A belt grinder has two moving wheels: one presses the belt on the work, the other keeps it tight. Each hangs on an air cylinder by one of these arms. The same part should serve both, 800 a year.

Datum: the wheel's axis, at the arm's upper face.

- Axle: 26 mm shank, flange 66 across with six M6 screws on a 50 circle. It enters from above on one arm and from below on the other.
- The pressing wheel begins 18 mm below the datum; its belt runs 48 mm below.
- Cylinder's yoke: a flat face 142 mm behind the axis, from 3 to 53 mm above the datum.
- Pressing side: four M8 threads, 14 and 42 mm up, 22 mm to each side.
- Tightening side: the arm swivels on a 10 mm shoulder screw, 28 mm up. The shoulder is 16 mm long and also holds a disc spring, 0.8 mm thick and 1.35 mm high when free, which presses the arm on the yoke.
- On that side an adjusting bar is screwed on with two M6, 116 mm behind the axis, 22 mm to each side.
- Load: up to 754 N along the cylinder.

The arm links a level axle plate to an upright yoke face, which is the shape of an extruded angle. It is sawn from 6061-T6 angle with 16 mm legs, so there is no weld, and both legs are milled on the inside to 15 mm. The upright one must come out at 15.0 to 15.1 mm, because the swivel's spring works in the 1 mm that the shoulder leaves. As extruded, a leg can be 0.3 mm off: at 15.3 mm the spring would be flat before the screw is tight and the arm would jam, and at 14.7 mm the spring would hardly press. Low weight helps the pressing wheel follow the work.

The plate is 70 mm wide and leaves 3 mm to the wheel below it. Its nose is rounded about the axle.

The pressing side is the worst case, because the belt pulls 62 mm below the lower yoke screws. That makes 754 N × 62 mm = 47 Nm. Across the two screw holes 52 mm of width remain, and the stress is about 24 MPa.

To serve both wheels, each arm gets every hole. The 26 mm seat and its six threads go right through, so the axle fits from either face. The upright leg has four 9 mm holes for the fixed joint and a reamed 10 mm hole for the swivel.

The part in build123d (millimetres):

```python
"""Wheel arm."""

import math
from typing import NamedTuple
from build123d import *

X, Y, Z = Vector(1, 0, 0), Vector(0, 1, 0), Vector(0, 0, 1)
LEAD = 0.8  # lead-in of seats and spigots
PITCH = {3: 0.5, 4: 0.7, 5: 0.8, 6: 1, 8: 1.25, 10: 1.5, 12: 1.75, 16: 2, 20: 2.5, 24: 3}
CLEARANCE = {3: 3.4, 4: 4.5, 5: 5.5, 6: 6.6, 8: 9, 10: 11, 12: 13.5, 16: 17.5, 20: 22, 24: 25}
TAP_DRILL = {3: 2.5, 4: 3.3, 5: 4.2, 6: 5, 8: 6.8, 10: 8.5, 12: 10.2, 16: 14, 20: 17.5, 24: 21}
SPOT = {4: 8, 5: 10, 6: 11, 8: 15, 10: 18, 12: 20, 16: 26, 24: 48}


def facing(origin, out):
    """The plane through origin that looks along out; its x is the part's x, or y if it looks along x."""
    across = Y if abs(out.X) > 0.99 else X
    return Plane(origin, x_dir=across - out * across.dot(out), z_dir=out)


def polar(radius, angle, centre=(0, 0)):
    return centre[0] + radius * math.cos(math.radians(angle)), centre[1] + radius * math.sin(math.radians(angle))


def spots(plane, points):
    return [plane.from_local_coords(tuple(p)) for p in points]


def ring(plane, pcd, count, first=0):
    return spots(plane, [polar(pcd / 2, first + 360 * k / count) for k in range(count)])


def grid(plane, xs, ys):
    return spots(plane, [(x, y) for x in xs for y in ys])


def point(place, *at):
    return (place * Pos(*at)).position


def way(place, *along):
    return point(place, *along) - place.position


def outline(corners):
    """A sketch through corners (x, y) or (x, y, radius); a negative radius is a chamfer."""
    if sum(a[0] * b[1] - a[1] * b[0] for a, b in zip(corners, [*corners[1:], corners[0]])) < 0:
        corners = corners[::-1]
    points, bends, edges = [Vector(*c[:2]) for c in corners], [], []
    for k, at in enumerate(points):
        size = corners[k][2] if len(corners[k]) > 2 else 0
        back, on = (points[k - 1] - at).normalized(), (points[(k + 1) % len(points)] - at).normalized()
        half = math.radians(back.get_angle(on)) / 2
        reach = size / math.tan(half) if size > 0 else -size
        crown = [at + (back + on).normalized() * (size / math.sin(half) - size)] if size > 0 else []
        bends.append([at + back * reach, *crown, at + on * reach])
    for before, bend in zip([bends[-1], *bends], bends):
        for run in ([before[-1], bend[0]], bend):
            if (run[-1] - run[0]).length > 1e-6:
                edges.append(Edge.make_three_point_arc(*run) if len(run) == 3 else Edge.make_line(*run))
    with BuildSketch() as sketch:
        make_face(edges)
    return sketch.sketch


def oblong(x0, x1, y0, y1, radius=0):
    return outline([(x0, y0, radius), (x1, y0, radius), (x1, y1, radius), (x0, y1, radius)])


def spun(corners, plane=Plane.XY):
    """Corners (radius, height) revolved about the plane's normal."""
    with BuildPart() as part:
        with BuildSketch(Plane.XZ):
            add(outline(corners))
        revolve(axis=Axis.Z)
    return plane * part.part


def rod(d, z0, z1, plane=Plane.XY):
    return Solid.make_cylinder(d / 2, z1 - z0, plane.offset(z0))


class Bolts(NamedTuple):
    """A bolted joint: points on the joint face, the side of the heads, thread, screw length, and the thickness under the heads."""
    name: str
    at: list
    out: Vector
    m: int
    length: int
    grip: float

    def placed(self, place):
        return self._replace(at=[point(place, p) for p in self.at], out=way(place, self.out))

    def seen_from(self, place):
        return self.placed(place.inverse())

    def heads(self, link):
        return [link * facing(p + self.out * self.grip, self.out).location for p in self.at]


class Holes(NamedTuple):
    """Holes that reach depth below their points and pass what lies above them. kind: drill, flat (a flat bottom), ream or tap."""
    name: str
    at: list
    out: Vector
    d: float
    depth: float
    above: float = 0
    kind: str = "drill"
    pitch: float = 0

    def cutters(self):
        return [rod(self.d, -self.depth, self.above + 0.5, facing(p, self.out)) for p in self.at]


class Seat(NamedTuple):
    """A round seat with a lead-in, opened out from a rough hole. Without a lead-in it is a clearance or a round face."""
    name: str
    at: Vector
    out: Vector
    d: float
    depth: float
    rough: float = 0
    lead: float = LEAD
    stock: float = 0

    def cutters(self):
        r = self.d / 2
        mouth = [(r, -self.lead), (r + self.lead + 0.5, 0.5)] if self.lead else [(r, self.stock + 0.5)]
        return [spun([(0, -self.depth), (r, -self.depth), *mouth, (0, mouth[-1][1])], facing(self.at, self.out))]


class Nose(NamedTuple):
    """The end of a bar that lies along x, rounded about a point."""
    name: str
    at: Vector
    out: Vector
    d: float
    depth: float

    def cutters(self):
        return (facing(self.at, self.out) * (Solid.make_box(self.d, 2 * self.d, self.depth, Plane((0, -self.d, -self.depth))) - rod(self.d, -self.depth, 0))).solids()


def threaded(name, at, out, m, depth, above=0, fine=0, drilled=0):
    pitch = fine or PITCH[m]
    return [Holes(name, at, out, m - fine if fine else TAP_DRILL[m], drilled or depth + 3 * pitch, above), Holes(name, at, out, m, depth, above, "tap", pitch)]


def tapped(bolts, through=0):
    return threaded(bolts.name, bolts.at, bolts.out, bolts.m, math.ceil((through or bolts.length - bolts.grip) + 2 * PITCH[bolts.m]))


def cleared(bolts, sunk=0, spot=0):
    """Clearance holes, with counterbores or spot faces that are sunk so deep."""
    seats = [Holes(bolts.name, bolts.at, bolts.out, spot or SPOT[bolts.m], -bolts.grip, bolts.grip + sunk, "flat")] if sunk else []
    return [*seats, Holes(bolts.name, bolts.at, bolts.out, CLEARANCE[bolts.m], 0.5, bolts.grip)]


def dowelled(name, at, out, d, depth, above=0, drilled=0):
    return [Holes(name, at, out, d - 0.2, drilled or depth + 0.3, above), Holes(name, at, out, d, depth, above, "ream")]


def machine(builder, *features):
    """Cuts the features from the part that is being built. The piece keeps their list for the shop."""
    add([cutter for feature in features for cutter in feature.cutters()], mode=Mode.SUBTRACT)
    builder.part.features = features


HEAD_PLATE_T = 15
CYLINDER_H = 56
YOKE_X = -142
YOKE_BOLTS = Bolts("wheel arm screws", [Vector(YOKE_X, y, z) for y in (-22, 22) for z in (14, 42)], X, 8, 25, HEAD_PLATE_T)
PIVOT_ON = facing((YOKE_X, 0, CYLINDER_H / 2), X).location
PIVOT_D = 10
PIVOT_BOLT = Bolts("pivot screw", [PIVOT_ON.position], X, 8, 13, 0)
TRACKING_BAR_T = 6
TRACKING_BAR_BOLTS = Bolts("tracking bar screws", grid(Plane.XY.offset(-HEAD_PLATE_T), [-116], (-22, 22)), -Z, 6, 16, TRACKING_BAR_T)
AXLE_D = 26
AXLE_FLANGE_D = 66
AXLE_BOLTS = Bolts("axle screws", ring(Plane.XY, 50, 6), Z, 6, 16, 5)

back, half = YOKE_X + YOKE_BOLTS.grip, AXLE_FLANGE_D / 2 + 2
with BuildPart() as arm:
    extrude(oblong(YOKE_X, half, -half, half), amount=-HEAD_PLATE_T)
    extrude(oblong(YOKE_X, back, -half, half), amount=CYLINDER_H - 3)
    machine(arm, Nose("nose", Vector(), Z, 2 * half, HEAD_PLATE_T + 0.5), Seat("axle seat H7", Vector(), Z, AXLE_D, HEAD_PLATE_T + 0.5), *tapped(AXLE_BOLTS, HEAD_PLATE_T), *cleared(YOKE_BOLTS),
            *dowelled("pivot hole", PIVOT_BOLT.at, -X, PIVOT_D, YOKE_BOLTS.grip + 1), *tapped(TRACKING_BAR_BOLTS, HEAD_PLATE_T))

result = arm.part
```
